- Two of these, end to end, form the insulating wall of a sealed vacuum interrupter.
- Joint planes: 119 mm apart, both vacuum-tight for life.
- One end meets a flat copper ring, 126 mm across and 2 mm thick. The ring's hub, 109 mm across, enters 4 mm and centres it.
- The other end meets the bare edge of a thin steel lid, 117 mm inside and 119.4 mm outside. It needs a flat face on both sides of it.
- Inside stands a copper shield, 100 mm across, which must not touch.
- Load: air pressure outside, vacuum inside.
- Voltage: 185 kV impulse across the open interrupter, shared by the two.
- Silicone is later moulded round the outside.
- 3,600 a year.

A plain tube is enough, since everything that locates it belongs to its neighbours. Alumina insulates, holds a vacuum and survives the brazing furnace, which no plastic does. It is pressed isostatically and fired; then the bore is ground to size, and both ends are ground flat and metallised, because braze does not wet bare alumina.

- **Bore:** 110 mm. It takes the ring's 109 mm hub with 0.5 mm all round, and stands 5 mm off the shield. Firing alone holds only about 1%, or 1.1 mm either way, and the hub might not enter, so the bore is ground to 110 mm, +0.3/0. It must not be smaller: at the braze's 800 °C copper has grown by 1.5% and alumina by 0.6%, so the hub, then 110.6 mm, all but fills a bore of 110.7 mm.
- **Wall:** 8 mm, so 126 mm outside, the same as the ring. The lid's edge lands in the middle of the face, with 2.8 mm or more of flat ceramic on each side for the braze.
- **Strength:** air pressure gives only 0.1 MPa x 63 / 8 = 0.8 MPa. The joints set the wall, not the pressure.
- **Length:** 119 mm. Half the impulse is 92.5 kV, or 0.8 kV/mm on average.
- **Edges:** the outer ones have 0.5 mm chamfers, as sharp ceramic edges chip. The inner ones have 0.3 mm: left sharp, they would chip as the hub enters, and a chip there would lie loose in the vacuum. They are ground after the bore and the end faces, as that grinding leaves a sharp edge.

CAD program (FreeCAD, mm):

```python
"""Ceramic."""

import FreeCAD as App
import Part
from FreeCAD import Vector

BOTTLE_D = 126
CERAMIC_BORE = 110
CERAMIC_LONG = 119

edge = 0.5  # chamfers both ends
mouth = 0.3  # chamfers both ends of the bore

# Half section of the turned piece
r, bore = BOTTLE_D / 2, CERAMIC_BORE / 2
points = [
    Vector(bore + mouth, 0, 0),
    Vector(r - edge, 0, 0),
    Vector(r, 0, edge),
    Vector(r, 0, CERAMIC_LONG - edge),
    Vector(r - edge, 0, CERAMIC_LONG),
    Vector(bore + mouth, 0, CERAMIC_LONG),
    Vector(bore, 0, CERAMIC_LONG - mouth),
    Vector(bore, 0, mouth),
]
section = Part.Face(Part.makePolygon([*points, points[0]]))

result = section.revolve(Vector(0, 0, 0), Vector(0, 0, 1), 360)
Part.show(result)
```
